- Function: join a drone motor's bell to its bearings, and centre the propeller. Depths are below the propeller's seat.
- Propeller: a 14.00 mm pilot hole, 3.5 mm deep, above the seat.
- Bell: an 11.00 mm bore from depth 0 to 10.5. The bell drives the propeller by screws of its own, so no torque passes here.
- Bearings: 8 mm bore; their inner rings, 11.5 mm outside, lie at depths 14 to 20 and 40 to 46, with a loose sleeve between them.
- The bell must draw off upward for service. Only the lower end can then be reached, for an M5 × 10 screw with a 1 mm washer.
- Loads: 49 N of lift, upward; 5,000 rpm.
- Rain can reach the top.
- Quantity: 400 a year.

Three diameters must run true to one another, so the shaft is turned, from 303 stainless, which rain doesn't rust.

The 13.98 mm head fits the propeller's pilot with 0.02 mm of play and so keeps its balance. It is 2.5 mm high, less than the hole. Below it an 11.03 mm seat is pressed into the bell.

The seat ends at depth 14 as a shoulder on the upper inner ring. It is narrower than the ring's 11.5 mm, so it touches nothing that stands still. The 7.98 mm journal slides through both bearings and lets the bell draw off.

The journal ends at 45.7 mm, 0.3 mm short of the lower ring's face. The screw's washer therefore clamps rings and sleeve against the shoulder, and holds the rotor down against its lift. The M5 thread is 10.5 mm deep; the screw uses 8.7.

The model, in FreeCAD:

```python
"""Motor shaft. Hangs from its head at z = 0. The head centres the propeller; a screw in the far end takes the thrust."""

import FreeCAD as App
import Part
from FreeCAD import Vector

PITCH = {2.5: 0.45, 3: 0.5, 4: 0.7, 5: 0.8, 6: 1.0}
TAP_DRILL = {2.5: 2.05, 3: 2.5, 4: 3.3, 5: 4.2, 6: 5.0}
LEAD = 0.5  # lead-in chamfer of bores and spigots
PILOT_PLAY = 0.02
BEARING_BORE = 8
BEARING_W = 6
BEARING_Z = (5, 31)
JOURNAL_D = BEARING_BORE - 0.02
SHAFT_DRAW = 0.3
BELL_Z = 11
BELL_H = 31
SEAT_H = 9
SEAT_Z = BELL_Z + BELL_H + SEAT_H
SHAFT_SEAT_D, SHAFT_HEAD_D, SHAFT_HEAD_H, SHAFT_THREAD, PRESS = 11, 14, 2.5, 10.5, 0.03
DOWN = Vector(0, 0, -1)


def drill(d, depth):
    """A hole from the origin downward."""
    return Part.makeCylinder(d / 2, depth, Vector(0, 0, 0), DOWN)


def tap(m, depth):
    """A blind thread, and its core hole three pitches deeper."""
    return drill(m, depth).fuse(drill(TAP_DRILL[m], depth + 3 * PITCH[m])).removeSplitter()


def half_section(points):
    """The (radius, z) outline of a round piece, ready to revolve."""
    corners = [Vector(x, 0, z) for x, z in points]
    return Part.Face(Part.makePolygon(corners + corners[:1]))


SHAFT_SHOULDER, SHAFT_L = SEAT_Z - BEARING_Z[1] - BEARING_W, SEAT_Z - BEARING_Z[0] - SHAFT_DRAW

head, seat, r = (SHAFT_HEAD_D - PILOT_PLAY) / 2, (SHAFT_SEAT_D + PRESS) / 2, JOURNAL_D / 2
section = half_section([(0, SHAFT_HEAD_H), (head - LEAD, SHAFT_HEAD_H), (head, SHAFT_HEAD_H - LEAD), (head, 0), (seat, 0), (seat, 0.3 - SHAFT_SHOULDER),
                        (seat - 0.3, -SHAFT_SHOULDER), (r, -SHAFT_SHOULDER), (r, 0.3 - SHAFT_L), (r - 0.3, -SHAFT_L), (0, -SHAFT_L)])
shaft = section.revolve(Vector(0, 0, 0), Vector(0, 0, 1), 360)

thread = tap(5, SHAFT_THREAD)
thread.Placement = App.Placement(Vector(0, 0, -SHAFT_L), App.Rotation(Vector(1, 0, 0), 180))
shaft = shaft.cut(thread).removeSplitter()

result = shaft
Part.show(result)
```
